Two chips on a drone's main board need cooling from below. The datum is the processor's centre on the board's underside, with y rearward and depth downward.

1. The processor is 12 mm square, stands 1.2 mm down from the board and gives off 2.5 W.
2. The radio sits on the board's upper side at y −14.5. Its heat comes through the bare underside.
3. Each is met through a soft pad of 12 x 12 x 1 mm, to be squeezed to 0.75 mm and kept from creeping.
4. Three 1.7 mm screws, at (±13.5, −13.5) and (0, 14.8), pass upward through spreader and board into the frame. The board may be touched within 5.5 mm circles round them.
5. Air flows along y. A vented floor lies 9 mm below the board.
6. Room: y −24 to 19, and x ±14, or ±17 at the front screws.
7. Make 100,000 a year, as light as practical.

The two pads meet the board side at different depths, and fins are wanted below. Die casting in aluminium A380 forms all of this in one shot, and only the three screw holes are drilled.

The base is 24 x 35.2 x 1.2 mm. Three posts rise 1.95 mm to the board, which is the processor's 1.2 mm plus 0.75 mm of squeezed pad, so tightening the screws sets the squeeze. The radio's seat is raised by 1.2 mm and gets the same 0.75 mm. A low rim round each seat stops the pads from creeping. Both rims are only 0.3 mm high, because a squeezed pad must spread. At 0.8 mm the processor's rim would reach past the chip's face, and leave about 116 mm³ for a pad of 144 mm³, with only a slit of under 0.3 mm round the chip for the rest. Soft silicone gives way sideways but hardly shrinks, so the pad would load the chip and bow the board before it came down to 0.75 mm. At 0.3 mm each rim ends 0.45 mm short of the face that its pad cools, and the pad spreads over it.

Seven fins run along the airflow at 3.5 mm pitch. They are 5.3 mm deep and end about 0.5 mm above the floor. They taper from 1.4 mm at the root so that they leave the die, and their roots are rounded to 0.5 mm. The two outer fins start further back, which leaves room for the front screws and their driver.

The temperature at 40 °C is still to be tested.

The model, in build123d:

```python
"""Heat spreader. z = 0 is the face against the processor's thermal pad, 1.95 mm below the board, and z points up.
The processor's centre lies at y = -10.5. BOARD_Z and SPREADER_Z are heights above the ground that the drone stands on."""

import math
from build123d import *

ADD = Mode.ADD
CUT = Mode.SUBTRACT
DRAFT = 0.7
CLEAR = 1.9
BOARD_Z = 15
CORE_SCREWS = [(13.5, -24), (-13.5, -24), (0, 4.3)]
PROCESSOR_AT, PROCESSOR, THERMAL_PAD_T, PAD_SQUEEZE = (0, -10.5), (12, 1.2), 1, 0.25
RADIO_AT = (0, -25)
THERMAL_PADS = [(PROCESSOR_AT, 0, 0.3), (RADIO_AT, PROCESSOR[1], 0.3)]  # under processor and radio: place, height of its seat, height of its rim
SPREADER_PLAN, SPREADER_T, FIN_X, FIN_H = [(12, -33.2, 2), (12, 2, 2)], 1.2, (-10.5, -7, -3.5, 0, 3.5, 7, 10.5), 5.3
SPREADER_BOSS_D = 4.8
SPREADER_Z = BOARD_Z - PROCESSOR[1] - THERMAL_PAD_T + PAD_SQUEEZE


def outline(corners, inset=0.0, z=0.0, least=0.25):
    """A face at height z through corners (x, y, radius), drawn in by inset; round corners keep the least radius."""
    if sum(a[0] * b[1] - b[0] * a[1] for a, b in zip(corners, corners[1:] + corners[:1])) < 0:
        corners = corners[::-1]
    points, arcs, edges = [Vector(x, y, z) for x, y, _ in corners], [], []
    for before, at, after, (_, _, radius) in zip(points[-1:] + points, points, points[1:] + points[:1], corners):
        a, b = (at - before).normalized(), (after - at).normalized()
        turn = math.atan2(a.cross(b).Z, a.dot(b))
        tip = at + Vector(-a.Y - b.Y, a.X + b.X) * (inset / (1 + a.dot(b)))
        r = max(radius - math.copysign(1, turn) * inset, min(radius, least)) if radius else 0
        reach = r * math.tan(abs(turn) / 2)
        arcs.append((tip - a * reach, tip + (b - a).normalized() * (r / math.cos(turn / 2) - r) if r else None, tip + b * reach))
    for (start, middle, end), following in zip(arcs, arcs[1:] + arcs[:1]):
        if middle is not None:
            edges.append(Edge.make_three_point_arc(start, middle, end))
        if (following[0] - end).length > 1e-5:
            edges.append(Edge.make_line(end, following[0]))
    return Face(Wire(edges))


def both_sides(half):
    return half + [(-x, y, r) for x, y, r in half[::-1] if x]


def rect(x, y, wide, long, r=0.0):
    return [(x + i * wide / 2, y + j * long / 2, r) for i, j in ((-1, -1), (1, -1), (1, 1), (-1, 1))]


def lean(height, draft=DRAFT):
    return abs(height) * math.tan(math.radians(draft))


def prism(corners, z0, z1, mode=ADD, inset=0.0, draft=DRAFT, on=Plane.XY, least=0.25):
    """A drafted extrusion: the outline holds at z0 and draws in toward z1."""
    if not draft:
        return extrude(on * outline(corners, inset, min(z0, z1), least), abs(z1 - z0), dir=on.z_dir, mode=mode)
    return loft([on * outline(corners, inset, z0, least), on * outline(corners, inset + lean(z1 - z0, draft), z1, least)], ruled=True, mode=mode)


def peg(x, y, d, z0, z1, mode=ADD, draft=DRAFT, on=Plane.XY):
    """A drafted boss or hole: d across at z0, narrowing toward z1."""
    base, axis, high = on.from_local_coords((x, y, z0)), on.z_dir * math.copysign(1, z1 - z0), abs(z1 - z0)
    seat = Plane(base, x_dir=on.x_dir, z_dir=axis)
    return extrude(seat * Face(Wire.make_circle(d / 2)), high, dir=axis, taper=draft, mode=mode)


rise = BOARD_Z - SPREADER_Z
with BuildPart() as part:
    prism(both_sides(SPREADER_PLAN), 0, -SPREADER_T, draft=3)
    for x, y in CORE_SCREWS:
        peg(x, y, 6, 0, -SPREADER_T, draft=3)
        peg(x, y, SPREADER_BOSS_D, 0, rise, draft=3)
    for at, seat, rim in THERMAL_PADS:  # the rims keep the pads from creeping out, and are low enough to let them spread when squeezed
        prism(rect(*at, PROCESSOR[0] + 3.2, PROCESSOR[0] + 3.2, 2), 0, seat + rim, draft=3)
        prism(rect(*at, PROCESSOR[0] + 0.4, PROCESSOR[0] + 0.4, 0.5), seat, seat + rim, CUT, draft=-5)
    for x in FIN_X:
        start = -19.5 if abs(x) > 9 else SPREADER_PLAN[0][1] + 1.2
        prism(rect(x, (start + 0.6) / 2, 1.4, 0.6 - start, 0.45), -SPREADER_T, -SPREADER_T - FIN_H, draft=2)
    fillet([e for wire in max(part.faces().filter_by(Axis.Z).group_by(Axis.Z)[1], key=lambda f: f.area).inner_wires() for e in wire.edges()], 0.5)
    for x, y in CORE_SCREWS:
        peg(x, y, CLEAR, -SPREADER_T, rise, CUT, draft=0)

result = part.part
```
